The lid of a pool robot is released by a wide rocking button. Design the frame that carries the button in the lid. Coordinates: x from the midplane, y forward, z up from the floor.

- Lid: opening 110 wide, rear edge at y = 114.5, open to the front. Two bosses at x = ±62, y = 124 end at z = 228.5, with 2.8 pilot holes.
- Button: up to 104.4 wide, y = 119.3 to 147, lower rim at z = 232 at rest. It rocks 8° about y = 134, z = 236.5 on two pins 3 x 8, inner ends at x = ±49.5. Its upper rear edge moves back 2.9.
- Hook leg on the button: 28 wide, y = 140 to 143.5, down to z = 203. It swings forward about 5.
- Spring: 8 outside, 0.8 wire, at x = 0, y = 127, from z = 228.5 up to the button; 10 N.
- A hand in the recess ahead must not touch the leg.
- Button, spring and frame are joined before they enter the lid.
- Sun and pool water; 30,000 a year.

Everything the button needs hangs on this one frame, so the latch can be built and tried on the bench. It is moulded in ASA for the sun, with a 2.2 mm skin.

The pins are pressed in from outside into 2.95 mm bores, in blocks under the frame's ends. A floor 3 mm thick takes the spring's 10 N, and two crossed ribs centre the coil. The floor stops at y = 134, so that the hook leg can pass down ahead of it.

Two small ribs at x = ±28 stop the button at rest. The hole is longer at the rear, and its rim stops the button after 8°. An apron 86 mm wide hangs ahead of the leg to about z = 201.5 and keeps fingers off it; at y = 149 it clears the leg's swing. Two ears, 3 mm thick, meet the lid's bosses and are screwed from below.

CAD program (FreeCAD, mm):

```python
"""Latch bezel."""

import math
import FreeCAD as App
import Part
from FreeCAD import Vector

SIDES = (-1, 1)  # left, right
DRAFT = 0.7  # degrees, on hidden moulded walls
LEAST_DRAFT = 0.55  # in holes and seats
WALL = 3
FAR = 230  # beyond every outer face
BIG, BIG_SHORT, MIDDLE, SMALL = (4.2, 16, 8, 3.4), (4.2, 13, 8, 3.4), (3.5, 13, 6.6, 2.8), (2.9, 9.5, 5.5, 2.4)
CLEAR = {BIG: 4.6, BIG_SHORT: 4.6, MIDDLE: 3.9, SMALL: 3.2}
LATCH_Y = 134
LATCH_Z = 236.5
LATCH_PIN = (3, 8)
LATCH_PIN_X = 49.5
BUTTON = [(48.5, 119.3, 5), (52.8, 133, 10), (47.5, 147, 4)]
LATCH_CROWN = 560
BUTTON_Z = 232
BUTTON_GAP = 0.7
BUTTON_SWING = 2.3  # the hole's room behind the button's foot; their drafts add 0.6 at the top
LEG_END = 203
BEZEL = [(50.2, 114.8, 5), (55.3, 133, 12), (49.8, 148), (41, 162, 8)]
BEZEL_TOP = [(112, 262), (133, 251, 40), (147.5, 237, 20), (156, 229, 20), (164, 223)]
BEZEL_Z, BEZEL_WALL, APRON_Y = 225.5, 2.2, 149
BEZEL_FOOT = [(90, BEZEL_Z), (140, BEZEL_Z), (145, 221), (185, 221)]  # its lip hangs lower than its seat
APRON = [(0, LEG_END - 1.5, "arc"), (39, LEG_END), (41.6, LEG_END + 1.6, "arc"), (42.5, LEG_END + 4.5), (43, 250)]
BEZEL_SCREWS = [(-62, 124), (62, 124)]
SPRING_Y = 127
SPRING_D = 8
SPRING_WIRE = 0.8
SPRING_SEATS = (BEZEL_Z + WALL, 251)


def shape(points, plane):
    """A closed face on a plane."""
    flat = [Vector(*p[:2]) for p in points]
    stops = []
    for k, p in enumerate(points):
        here, how = flat[k], p[2] if len(p) > 2 else 0
        if how == "arc" or not how:
            stops.append((here, how))
            continue
        back = (flat[k - 1] - here).normalize()
        on = (flat[(k + 1) % len(flat)] - here).normalize()
        half = math.acos(back.dot(on)) / 2
        stops += [
            (here + back * (how / math.tan(half)), 0),
            (here + (back + on).normalize() * (how / math.sin(half) - how), "arc"),
            (here + on * (how / math.tan(half)), 0),
        ]
    stops = [(plane.multVec(p), how) for p, how in stops]
    edges = []
    for k, (here, how) in enumerate(stops):
        (ahead, next_how), behind = stops[(k + 1) % len(stops)], stops[k - 1][0]
        if how:
            edges.append(Part.Arc(behind, here, ahead).toShape())
        elif not next_how:
            edges.append(Part.LineSegment(here, ahead).toShape())
    return Part.Face(Part.Wire(edges))


def inset(points, by):
    """The outline moved inward, or outward if by is negative."""
    flat = [Vector(*p[:2]) for p in points]
    turn = math.copysign(1, sum(a.cross(b).z for a, b in zip(flat, flat[1:] + flat[:1])))
    moved = []
    for k, p in enumerate(points):
        come = (flat[k] - flat[k - 1]).normalize()
        go = (flat[(k + 1) % len(flat)] - flat[k]).normalize()
        q = flat[k] + Vector(0, 0, turn).cross(come + go) * (by / (1 + come.dot(go)))
        rest = [how if how == "arc" else max(how - by * math.copysign(1, turn * come.cross(go).z), 0.5) for how in p[2:] if how]
        moved.append((q.x, q.y, *rest))
    return moved


def both(half):
    """A symmetric outline from its right half."""
    return [*half, *((-p[0], *p[1:]) for p in reversed(half) if p[0])]


def oblong(wide, high, corner=0, at=(0, 0)):
    return [(at[0] + a * wide / 2, at[1] + b * high / 2, corner) for a, b in ((1, -1), (1, 1), (-1, 1), (-1, -1))]


def level(z):
    return App.Placement(Vector(0, 0, z), App.Rotation())


def across(y):
    """The plane at y, drawn in x and z."""
    return App.Placement(Vector(0, y, 0), App.Rotation(Vector(1, 0, 0), 90))


def lengthwise(x):
    """The plane at x, drawn in y and z."""
    return App.Placement(Vector(x, 0, 0), App.Rotation(Vector(1, 1, 1), 120))


def drafted(points, start, end, angle=DRAFT):
    """A solid that narrows from level start to level end; a negative angle widens it."""
    far_end = inset(points, abs(end - start) * math.tan(math.radians(angle)))
    return Part.makeLoft([shape(points, level(start)).OuterWire, shape(far_end, level(end)).OuterWire], True, True)


def topped(plan, top, bottom, w):
    """A body with drafted sides under a side view, crowned across."""
    side = [(p[0] - w * 0.55, p[1] - w * 0.9, *p[2:]) for p in top]
    centre, axis = Vector(0, 0, top[1][1] - LATCH_CROWN), Vector(0, 1, 0)
    profile = shape([*side, (side[-1][0], 195), (side[0][0], 195)], lengthwise(0))
    crown = profile.rotated(centre, axis, -10).revolve(centre, axis, 20)
    return drafted(inset(both(plan), w), bottom, 265).common(crown)


def button_hole():
    """Longer at the rear, where the button swings back until it meets the rim."""
    (x, y, r), *rest = inset(both(BUTTON), -BUTTON_GAP)[:3]
    return drafted(both([(x - 0.3, BUTTON[0][1] - BUTTON_SWING, r - 0.7), *rest]), SPRING_SEATS[0], 280, -LEAST_DRAFT)


def under_bezel():
    foot = [*BEZEL_FOOT, (BEZEL_FOOT[-1][0], 150), (BEZEL_FOOT[0][0], 150)]
    return shape(foot, lengthwise(-FAR)).extrude(Vector(2 * FAR, 0, 0))


def spring_rib(long, start, end, thick=1.4):
    """Two of these, crossed, seat or centre an end of the spring."""
    return drafted(oblong(long, thick), start, end)


def latch_pin_hole(side):
    """The pin is pressed in from outside, flush, before the bezel goes into the lid"""
    r, mouth = LATCH_PIN[0] / 2 - 0.025, LATCH_PIN_X + LATCH_PIN[1]
    half = [(0, LATCH_PIN_X), (r, LATCH_PIN_X), (r, mouth - 1), (r + 0.4, mouth - 0.3), (r + 0.4, FAR), (0, FAR)]
    profile = shape([(side * x, LATCH_Z + out) for out, x in half], across(LATCH_Y))
    return profile.revolve(Vector(0, LATCH_Y, LATCH_Z), Vector(1, 0, 0), 360)


w, seat, low, front = BEZEL_WALL, SPRING_SEATS[0], BEZEL_FOOT[-1][1] - 1, BUTTON[2][1] + BUTTON_GAP

# the apron before the hook, and the floor under the spring
apron = drafted(oblong(FAR, w + 0.6, at=(0, APRON_Y + w / 2)), 250, APRON[0][1])
apron = apron.common(shape(both(APRON), across(APRON_Y - 5)).extrude(Vector(0, 10, 0)))
rear, web = BEZEL[0][1], APRON_Y + 0.5
floor = shape(
    [(rear, BEZEL_Z), (LATCH_Y, BEZEL_Z), (LATCH_Y + 0.1, seat), (web, seat), (web + 0.4, 265), (rear, 265)],
    lengthwise(-FAR),
).extrude(Vector(2 * FAR, 0, 0))
fittings = apron.fuse(floor).common(topped(BEZEL, BEZEL_TOP, APRON[0][1] - 1, w / 2))

bezel = topped(BEZEL, BEZEL_TOP, low, 0)
for s in SIDES:  # the pins' seats, under the lid
    bezel = bezel.fuse(drafted(oblong(6, 6.4, at=(s * (LATCH_PIN_X + LATCH_PIN[1] - 3), LATCH_Y)), low, LATCH_Z + 3))
bezel = bezel.cut(topped(BEZEL, BEZEL_TOP, low, w)).cut(under_bezel())
bezel = bezel.fuse(fittings).removeSplitter()
bezel = bezel.cut(button_hole())

for s in SIDES:  # the button's rests
    bezel = bezel.fuse(drafted(oblong(1.6, 4.4, at=(s * 28, front - 1)), seat, BUTTON_Z))
for angle in (45, 135):
    rib = spring_rib(SPRING_D - 2 * SPRING_WIRE - 1.2, seat, seat + 4)
    bezel = bezel.fuse(rib.rotated(Vector(0, 0, 0), Vector(0, 0, 1), angle).translated(Vector(0, SPRING_Y, 0)))
for x, y in BEZEL_SCREWS:
    lug = shape(oblong(17, 10, 3, (x - math.copysign(3.5, x), y)), level(BEZEL_Z))
    bezel = bezel.fuse(lug.extrude(Vector(0, 0, WALL)))
bezel = bezel.removeSplitter()

for x, y in BEZEL_SCREWS:
    bezel = bezel.cut(Part.makeCylinder(CLEAR[MIDDLE] / 2, 10, Vector(x, y, BEZEL_Z - 5)))
for s in SIDES:
    bezel = bezel.cut(latch_pin_hole(s))

result = bezel.removeSplitter()
Part.show(result)
```
